Fuses are changed by hand in the hinged cover of a switch, where each slides down in slotted plates until its upper lug, with a head 10 mm wide and 2.5 mm thick, lands on two posts; this part must let the lug click in, hold it there while the cover swings, and free it at a push upward. Heights count from the fuse's middle: a shelf at 13.0 mm carries the part, the posts' tops are at 22.3 mm, and below these tops their outer flanks, 10.7 mm apart over both, have lips that leave a slot 0.9 mm deep for it. Each fuse gives off up to 9 W, the switch stands indoors, and three to a unit make 150,000 a year.

The lug has to pass in both directions by hand, so the holding part must spring aside and return every time. A single bent wire does this, and 0.8 mm wire fits the 0.9 mm slot behind the lips. Spring-hard 301 stainless stays elastic and needs no coating.

The wire forms a U that stands on the shelf. Its legs are bent slightly closer than they sit, so they grip the posts' flanks and the spring stays in place when no fuse is fitted.

Above the posts the legs as bent draw in to a waist 8.4 mm wide. A 10 mm head spreads each leg by (10 − 8.4) / 2 = 0.8 mm from that shape as it passes. Once it has landed, the sloping wire below the waist keeps it down with about 0.1 mm of play, but does not press it on to the posts: these hold each leg out by 0.12 mm at 6.5 mm above the base, so by at least 0.12 × 11.4 / 6.5 = 0.21 mm at the head's upper corners, where the wire as bent overlaps the head by only 0.17 mm. Above the waist the ends flare to about 11.5 mm, so the head finds its way in.

The bends have a radius of 1.3 mm on the wire's centre line, and the base has a 2.9 mm high arch in its middle.

The part in build123d (millimetres):

```python
"""Fuse spring."""

from build123d import *

CLIP_D = 0.8
CLIP_R = 1.3
CLIP = ((1.2, 16.3), (2.7, 13.4), (5.25, 13.4), (5.85, 23.8), (4.4, 26.4), (6.1, 29.5))  # right half of the wire


def whole(half):
    """The symmetric outline of which this is the right half."""
    return [(-u, *rest) for u, *rest in reversed(half) if u] + [point for point in half if point[0]]


plane = Plane.XZ
half = CLIP
d = CLIP_D
radius = CLIP_R

with BuildPart() as wire:
    with BuildLine(plane) as path:
        FilletPolyline(*whole(half), radius=radius)
    with BuildSketch(Plane(path.wire() @ 0, z_dir=path.wire() % 0)):
        Circle(d / 2)
    sweep(path=path.wire())

result = wire.part
```
